The lid of a robot's equipment box is wanted, 50 a year. It must lift off for work on the electrics. Positions are from the box's centre, x to the rear.

- The box is 450 mm square with 25 mm corners; steel rims lie under the lid's ends.
- M6 studs, welded in with the rims, stand up at (±172, ±211). Posts screwed on them hold the lid down.
- A battery holder, 94 x 183 mm, centred at (-60, 0), must come out without removing the lid. A hatch cover of 250 x 224 mm closes that way, on M4 screws at (±118.5, ±60).
- A 170 g scanner stands on M3 screws at (-198, 0) and (-136.4, ±16.5). Its lead passes a grommet for a 30 mm hole in 1.5 mm sheet at (-192, 32).
- A fixed socket sticks up at (136, 188); its nut is 16.2 mm over the corners.
- All screws go in from above.

Little weight rests on the lid itself, because the posts press it straight on the rims. So 1.5 mm DC01 is enough, and it suits the grommet. It is laser cut flat and powder coated.

The outline follows the box, 450 mm with 25 mm corners. The opening is 222 x 196 mm: the battery holder passes with at least 4 mm to spare on every side, and the hatch cover laps the edge by 14 mm all round.

Stud holes are 7.5 mm for M6, since the studs' places scatter with the welding and the lid must still drop on. The hole round the socket is 20 mm, so the lid lifts over its nut while the socket stays wired.

Hatch and scanner screws get self-clinching nuts in 5.4 and 4.2 mm holes, because the underside can't be reached once the lid is on. Four 5 mm holes are spare. The foremost is at (-205, 54) because the front rim reaches in to x = -211.3: at x = -211 the rim would cover 2.2 mm of the hole, and no screw could pass. Now 3.8 mm is left between hole and rim, enough for an M4 nut.

The part in CadQuery (millimetres):

```python
"""Top plate."""

import math
import cadquery as cq

SHEET = 1.5
CLINCH = {3: (4.2, 6.3, 1.5), 4: (5.4, 7.9, 2)}  # self-clinching nuts: hole, body, height
GROMMET = {  # hole, panel, bore, flange, flange thickness
    "small": (8, 1.5, 5, 12, 1.8),
    "floor": (20, 2, 15, 25, 2),
    "lidar": (30, 1.5, 24, 37, 2.2),
}


def corners(x, y, at=(0, 0)):
    """Four places, x and y to either side of a middle."""
    return [(at[0] + i * x, at[1] + k * y) for i in (-1, 1) for k in (-1, 1)]


def polar(r, angle):
    return r * math.cos(math.radians(angle)), r * math.sin(math.radians(angle))


BODY, BODY_R = 450, 25
HATCH_L = 250
HATCH_W = 224
HATCH_LAP = 14
HATCH_SCREWS = corners(HATCH_L / 2 - 6.5, 60)
SPARE_HOLES, SPARE_D = [(-178, -49), (-150, -41), (-205, 54), (-186, 61)], 5  # clear of the front rim, which reaches in to x = -211.3
LIDAR_HOLE_AT = (-192, 32)
DECK_SOCKET_AT, DECK_SOCKET_ROOM = (136, 188), 20  # in the rear rim, in line with the lidar and a post; the top plate lifts over it
TOP_POST_HOLE = 7.5  # the posts clamp the top plate on the rims; it lifts off for work on the electrics
POST_X = 172
POST_Y = 211
POSTS = corners(POST_X, POST_Y)  # one on each stud of the rims
LIDAR_X = -165
STAND_ANGLES = (180, 30, -30)
STAND_POSTS = [polar(33, angle) for angle in STAND_ANGLES]


def shifted(places, at):
    return [(at[0] + x, at[1] + y) for x, y in places]


def holes(places, d):
    """Round cutters through the sheet."""
    return cq.Workplane("XY").pushPoints(places).circle(d / 2).extrude(SHEET)


hatch = (
    cq.Workplane("XY")
    .rect(HATCH_L - 2 * HATCH_LAP, HATCH_W - 2 * HATCH_LAP)
    .extrude(SHEET)
    .edges("|Z")
    .fillet(4)
)

result = (
    cq.Workplane("XY")
    .rect(BODY, BODY)
    .extrude(SHEET)
    .edges("|Z")
    .fillet(BODY_R)
    .cut(hatch)
    .cut(holes(HATCH_SCREWS, CLINCH[4][0]))
    .cut(holes(POSTS, TOP_POST_HOLE))
    .cut(holes(shifted(STAND_POSTS, (LIDAR_X, 0)), CLINCH[3][0]))
    .cut(holes(SPARE_HOLES, SPARE_D))
    .cut(holes([LIDAR_HOLE_AT], GROMMET["lidar"][0]))
    .cut(holes([DECK_SOCKET_AT], DECK_SOCKET_ROOM))
)
```
